This gear is screwed to the inner side of a robot's wheel, where a motor pinion drives it. The stage is open and sees dust.

- Pinion: steel, 12 teeth, module 0.3, 20 degrees, profile shift +0.5, thinned by 0.01. Centre distance 15.3, ratio 7.5:1.
- Wheel: a flat seat 24 mm across, with a spigot 11.98 mm in diameter and 1.2 long, and three M2 threads on a 9.3 mm radius.
- The frame's wall is 2.8 mm from that seat. Screw heads on the wall come within 14.4 mm of the axle's centre and stand 1.6 high.
- A retaining ring 9 mm across sits on the axle between seat and wall.
- Torque: 37 mNm at most, both ways.
- The host steers by wheel speed, so keep play small, but the teeth must never bind.
- Needed: 600 a year.

Ratio and pinion fix 90 teeth. To keep the centres at 15.3 mm, the pinion's +0.5 shift needs −0.5 here, which makes the tip diameter 27.3 mm. That passes the screw heads on the wall with about 0.8 mm to spare.

I choose free-cutting brass. It hobs cleanly and runs well against a steel pinion with little grease. The tooth load is only about 3 N, so 2 mm of width is plenty, and it leaves 0.8 mm to the wall. With so little room the screws must be countersunk, flush with the inner face.

The bore is 12 mm, 0.02 over the spigot, and clears the retaining ring. A chamfer at its wheel end leads it on. Bore and seat face are turned in one chucking and the teeth are hobbed on that bore, so they run true to the wheel. The teeth are thinned by 0.05 mm, which with the pinion's 0.01 gives 0.06 mm of play.

CAD program (CadQuery, mm):

```python
"""Wheel gear. Origin: the middle of its inner face, toward the frame's wall; the face on the wheel's seat is at z = 2."""

from math import acos, cos, pi, radians, sin, tan
import cadquery as cq

SUNK_HEAD_D = 4.5
CLEAR_M2 = 2.2
SPIGOT_D = 12
LEAD_IN = 0.3
MODULE, PRESSURE_ANGLE, SHIFT = 0.3, 20, 0.5
GEAR_BACKLASH = 0.05
GEAR_TEETH = 90
GEAR_W = 2
GEAR_SCREW_R = 9.3
GEAR_SCREWS = 3


def tip_diameter(teeth, shift):
    return MODULE * (teeth + 2 + 2 * shift)


def toothed(teeth, shift, backlash):
    """Outline of an involute spur gear, with a tooth on +x."""
    alpha, pitch_r, tip_r = radians(PRESSURE_ANGLE), MODULE * teeth / 2, tip_diameter(teeth, shift) / 2
    base_r, root_r = pitch_r * cos(alpha), tip_r - 2.25 * MODULE
    thick = MODULE * (pi / 2 + 2 * shift * tan(alpha)) - backlash

    def polar(r, angle):
        return (r * cos(angle), r * sin(angle))

    def flank(r, side, k):
        roll = acos(min(base_r / r, 1))
        angle = 2 * pi * k / teeth + side * (thick / (2 * pitch_r) + tan(alpha) - alpha - tan(roll) + roll)
        return polar(r, angle)

    radii = [root_r + (tip_r - root_r) * (i / 4) ** 1.5 for i in range(5)]
    outline = cq.Workplane("XY").moveTo(*flank(root_r, -1, 0))
    for k in range(teeth):
        outline = (
            outline.spline([flank(r, -1, k) for r in radii[1:]], includeCurrent=True)
            .threePointArc(polar(tip_r, 2 * pi * k / teeth), flank(tip_r, 1, k))
            .spline([flank(r, 1, k) for r in radii[-2::-1]], includeCurrent=True)
            .threePointArc(polar(root_r, 2 * pi * (k + 0.5) / teeth), flank(root_r, -1, k + 1))
        )
    return outline.close()


gear = (
    toothed(GEAR_TEETH, -SHIFT, GEAR_BACKLASH)
    .extrude(GEAR_W)
    .faces(">Z")
    .workplane(origin=(0, 0, 0))
    .hole(SPIGOT_D)
)
gear = gear.faces(">Z").edges(cq.selectors.RadiusNthSelector(0)).chamfer(LEAD_IN)
gear = (
    gear.faces("<Z")
    .workplane(origin=(0, 0, 0))
    .polarArray(GEAR_SCREW_R, 0, 360, GEAR_SCREWS)
    .cskHole(CLEAR_M2, SUNK_HEAD_D, 90)
)

result = gear
```
